- What it does: guides one of the two vertical shoulder screws on which a sprung castor slides, and ends the travel both ways.
- Datum: top face of the truck's 8 mm mild steel floor plate, z up.
- Screw: 16 mm shoulder. With the truck level, the top of the castor's carrier is at z = -122 and the underside of the screw's head, 24 mm across, at z = 18.
- Travel: 12 up, when a 12 mm high buffer ring on the carrier must meet the guide; 5 down, when the head must.
- Two bought bushes, 16 x 18 x 20, carry the screw.
- A coil spring of 30 mm inside diameter surrounds the guide below the floor.
- Worst push: 1.5 kN upward. The castor also trails 38 mm, which tilts the screw.
- The partner guide is 136 mm away and must be parallel.
- 800 a year.

The travel fixes both ends. The lower one is at -122 + 12 + 12 = -98 mm, the upper one at 18 - 5 = 13 mm. One tube turned from S235 bar reaches from end to end, so both stops and both bushes share one axis.

The bushes sit at the ends, 91 mm apart between centres. That is as far as the tube allows, and it keeps the force from the trailing castor low.

Below the floor the outside is 28 mm, which leaves the spring 1 mm all round. Above, a 36 mm collar rests on the plate, sets the height without a fixture and gives the weld an edge.

Welding pulls the tubes out of line. So the 18 mm bore is reamed only afterwards, each pair from one jig, and the bushes go in last. The ends have 1 mm chamfers.

CAD program (CadQuery, mm):

```python
"""Castor guide. Its collar lies on the shelf, at z = 0."""

import cadquery as cq

SHELF_Z = 255
SHELF_T = 8
SHELF_TOP = SHELF_Z + SHELF_T
CASTOR_H = 125
SHIMS, SHIM_T = 3, 2  # one comes out for each 2 that the drive tyre wears
CARRIER_T = 10
GUIDE_BUSH = 18
GUIDE_D = 28
SHOULDER_L = 140
CASTOR_BUMP, CASTOR_DROOP, BUFFER_H = 12, 5, 12  # from a level floor
CARRIER_LOW = CASTOR_H + SHIMS * SHIM_T
CARRIER_TOP = CARRIER_LOW + CARRIER_T
GUIDE_LOW = CARRIER_TOP + BUFFER_H + CASTOR_BUMP
GUIDE_TOP = CARRIER_TOP + SHOULDER_L - CASTOR_DROOP

low, top = GUIDE_LOW - SHELF_TOP, GUIDE_TOP - SHELF_TOP
guide = (
    cq.Workplane("XY")
    .workplane(offset=low)
    .circle(GUIDE_D / 2)
    .extrude(-low)
    .faces(">Z")
    .workplane()
    .circle(36 / 2)
    .extrude(top)
    .faces(">Z")
    .workplane()
    .hole(GUIDE_BUSH)
    .faces("<Z or >Z")
    .edges()
    .chamfer(1)
)

result = guide
```
